We need the middle housing of a servo gearmotor, between the output gearbox and the motor. It holds the first planetary stage. z = 0 is the joint with the gearbox in front.

In front: a 55 mm bore, free for 7 mm, and four M4 threads on a 56 mm square. Behind: the motor's face at z = 37, with a 51 mm spigot 4.8 mm long, which carries its own O-ring, and four M4 threads on a 63 mm circle, on the diagonals. The motor weighs about 2.5 kg and hangs on this joint.

Inside: a 6002 ball bearing (32 x 9) at z = 5 to 14, which must stay put both ways; a 40 mm carrier turning from z = 17 back; and a steel ring gear, 48.04 mm outside, at z = 22 to 32, loaded with 11 N m and secured by a 2 x 12 dowel, half in its rim, at 90 degrees and z = 20 to 32.

Oil must pass between both stages in any position. The outside is hosed down. Yearly need: 1,500.

A shrunk steel ring can sit in aluminium if the press is large enough to outlast the heat. Here it is only 0.04 mm, on a thin wall, and aluminium expands by about 11 millionths per K more than steel: 60 K of warming would take 48 x 0.000011 x 60 = 0.03 mm of it. This seat should therefore expand with the ring, so the housing is ductile iron, sand cast over one core.

A 54 mm barrel joins a 65 mm square front flange to a 55 mm square rear one, with 3 mm of wall round the ring. The motor's threads face forward, so its screws go in from the front: 7.5 mm holes pass through the front flange, just outside the barrel, and the heads sit 4 mm deep in the rear flange.

The bearing rests against a 28 mm shoulder and is held in front by a circlip. Four 3.5 mm holes on a 40 mm circle let the oil through the wall round the bearing. The front spigot is 6.8 mm long, 0.02 mm under its bore, and has an O-ring groove. The ring's seat is bored from that spigot, so both stages share an axis.

The model, in FreeCAD:

```python
"""Input housing."""

import math
import FreeCAD as App
import Part
from FreeCAD import Vector

DRAFT = 1  # degrees, outside of castings
LEAD = 0.5  # lead-in chamfers
EDGE = 0.3  # broken edges
GEAR_SLIP = 0.02
O_GROOVE_W = 2
O_GROOVE_DEPTH = 1.2
O_GROOVE_AT = 1.5
CLEAR = {3: 3.4, 4: 4.5, 5: 5.5}  # ISO 273 medium
POINT = 140  # carbide drills
BALL_6002 = (15, 32, 9, 20.4)
CLIP_SLOT = 1.3
BORE_CLIP_32 = (33.7, 5.4, 3.2, 2.5, 6.6)
IN_FACE, OUT_FACE, FACE_OVER = 8, 16, 1  # suns and rings stand over the planets on each side
IN_SUN_L, OUT_SUN_L = IN_FACE + 2 * FACE_OVER, OUT_FACE + 2 * FACE_OVER
IN_RING_D = 48
OUT_RING_D = 55
IN_RING_PIN = (2, 12)  # ISO 8734; it stands in the housing, and the ring's groove slides onto it
FLANGE, FLANGE_CORNER, CORNER_R = 65, 3, 2
HOUSING_L = 73
JOINT_SQUARE = 56  # corner screws of the gearbox
OUT_STAGE_AT = 57  # middle of the output planets, from the gearbox's mounting face, which is HOUSING_L in front of z = 0
OUT_RING_END = OUT_STAGE_AT + OUT_SUN_L / 2
INPUT_L, INPUT_FLANGE_T, BARREL_D, BARREL_BLEND = 37, 6, 54, 1
MOTOR_FLANGE, MOTOR_FLANGE_CORNER, INPUT_REAR_T = 55, 2.5, 7
MOTOR_CIRCLE, HEAD_BORE, HEAD_DEPTH = 63, 7.5, 4  # sunk motor screws
INPUT_SPIGOT_L, INPUT_RECESS_D = HOUSING_L - OUT_RING_END - 0.2, 45
IN_BEARING_AT, IN_SHOULDER_D, IN_SHOULDER_L, IN_CHAMBER_D = 5, 28, 2, 44.5
IN_STAGE_AT, IN_REGISTER_D = 27, 51  # middle of the input planets
IN_RING_AT, IN_RING_L = IN_STAGE_AT - IN_SUN_L / 2, IN_SUN_L
OIL_WAY, OIL_CIRCLE, OIL_WAYS = 3.5, 40, 4  # join the two stages, however the unit is mounted
INPUT_SPIGOT = (-INPUT_SPIGOT_L, [(OUT_RING_D - GEAR_SLIP, 0, LEAD)])
INPUT_BORE = (-INPUT_SPIGOT_L, [
    (INPUT_RECESS_D, 0, EDGE), (BALL_6002[1], IN_BEARING_AT + BALL_6002[2], LEAD), (IN_SHOULDER_D, IN_BEARING_AT + BALL_6002[2] + IN_SHOULDER_L, EDGE, EDGE),
    (IN_CHAMBER_D, IN_RING_AT, 0, EDGE), (IN_RING_D, IN_RING_AT + IN_RING_L, 0, EDGE), (IN_REGISTER_D, INPUT_L, 0, LEAD)])
INPUT_CLIP_GROOVE = (BORE_CLIP_32[0], BALL_6002[1], IN_BEARING_AT - CLIP_SLOT, IN_BEARING_AT)


def tan(degrees):
    return math.tan(math.radians(degrees))


def polar(radius, degrees):
    return radius * math.cos(math.radians(degrees)), radius * math.sin(math.radians(degrees))


def corners(x, y=None):
    return [(a * x, b * (y or x)) for a, b in ((1, 1), (-1, 1), (-1, -1), (1, -1))]


DIAGONALS = (45, 135, 225, 315)
JOINT_HOLES = corners(JOINT_SQUARE / 2)
MOTOR_HOLES = [polar(MOTOR_CIRCLE / 2, a) for a in DIAGONALS]
OIL_HOLES = [polar(OIL_CIRCLE / 2, 360 * k / OIL_WAYS) for k in range(OIL_WAYS)]
IN_DOWEL_DEPTH = IN_RING_PIN[1] + 0.5


def stepped(outline, inside=False):
    """The (radius, z) corners of a turned outline."""
    z, steps = outline
    points, way = [], 1 if inside else -1
    for d, to, *leads in steps:
        first, last = (*leads, 0, 0)[:2]
        for point in ((d / 2 + way * first, z), (d / 2, z + first), (d / 2, to - last), (d / 2 + way * last, to)):
            if not points or math.dist(point, points[-1]) > 1e-6:
                points.append(point)
        z = to
    return points


def turned(*points):
    """A closed half section, revolved about z."""
    wire = Part.makePolygon([Vector(r, 0, z) for r, z in (*points, points[0])])
    return Part.Face(wire).revolve(Vector(0, 0, 0), Vector(0, 0, 1), 360)


def outside(outline):
    points = stepped(outline)
    return turned((0, points[0][1]), *points, (0, points[-1][1]))


def inside(outline):
    points = stepped(outline, inside=True)
    return turned((0, points[0][1]), *points, (0, points[-1][1]))


def groove(floor, mouth, start, end):
    mouth += math.copysign(0.1, mouth - floor)
    return turned((floor / 2, start), (mouth / 2, start), (mouth / 2, end), (floor / 2, end))


def o_groove(bore, face, way):
    """The O-ring groove of a spigot that stands out from a joint face, toward way."""
    return (bore - 2 * O_GROOVE_DEPTH, bore, *sorted((face + way * O_GROOVE_AT, face + way * (O_GROOVE_AT + O_GROOVE_W))))


def drilled(d, depth):
    """A blind hole from z = 0 down, with the drill's point."""
    return turned((0, 0), (d / 2, 0), (d / 2, -depth), (0, -depth - d / 2 / tan(POINT / 2)))


def square(width, corner, z, height, draft):
    """A square block with bevelled corners; its sides lean in from the parting at y = 0."""
    half = width / 2
    side = half - (half - corner) * tan(draft)
    upper = [(side, half - corner), (side - corner, half), (corner - side, half), (-side, half - corner)]
    points = [(half, 0), *upper, (-half, 0), *[(-x, -y) for x, y in upper], (half, 0)]
    block = Part.Face(Part.makePolygon([Vector(x, y, z) for x, y in points])).extrude(Vector(0, 0, height))
    upright = [e for e in block.Edges
               if abs(e.CenterOfMass.z - z - height / 2) < 1e-6 and abs(e.CenterOfMass.y) > 1]
    return block.makeFillet(CORNER_R, upright)


def holes(d, depth, places):
    """Round holes from z = 0 up."""
    return [Part.makeCylinder(d / 2, depth, Vector(x, y, 0)) for x, y in places]


waist_end = INPUT_L - INPUT_REAR_T
waist_l = waist_end - INPUT_FLANGE_T
waist_base = Vector(0, 0, INPUT_FLANGE_T)
waist = Part.makeCylinder(FLANGE, waist_l, waist_base).cut(Part.makeCylinder(BARREL_D / 2, waist_l, waist_base))
waist = waist.makeFillet(BARREL_BLEND, [
    e for e in waist.Edges if isinstance(e.Curve, Part.Circle) and abs(e.Curve.Radius - BARREL_D / 2) < 1e-6])

housing = square(FLANGE, FLANGE_CORNER, 0, INPUT_L / 2, DRAFT)
housing = housing.fuse(square(MOTOR_FLANGE, MOTOR_FLANGE_CORNER, INPUT_L / 2, INPUT_L / 2, DRAFT))
housing = housing.cut(waist)
housing = housing.fuse(outside(INPUT_SPIGOT)).removeSplitter()
housing = housing.cut(groove(*o_groove(OUT_RING_D, 0, -1)))
housing = housing.cut(inside(INPUT_BORE))
housing = housing.cut(groove(*INPUT_CLIP_GROOVE))

cuts = holes(CLEAR[4], INPUT_FLANGE_T, JOINT_HOLES)
# the motor screws go in through the front flange
cuts += holes(CLEAR[4], INPUT_L, MOTOR_HOLES)
cuts += holes(HEAD_BORE, waist_end + HEAD_DEPTH, MOTOR_HOLES)
cuts.append(drilled(IN_RING_PIN[0], IN_DOWEL_DEPTH).translated(Vector(0, IN_RING_D / 2, IN_RING_AT + IN_RING_L)))
cuts += holes(OIL_WAY, IN_RING_AT, OIL_HOLES)
for tool in cuts:
    housing = housing.cut(tool)

result = housing.removeSplitter()
Part.show(result)
```
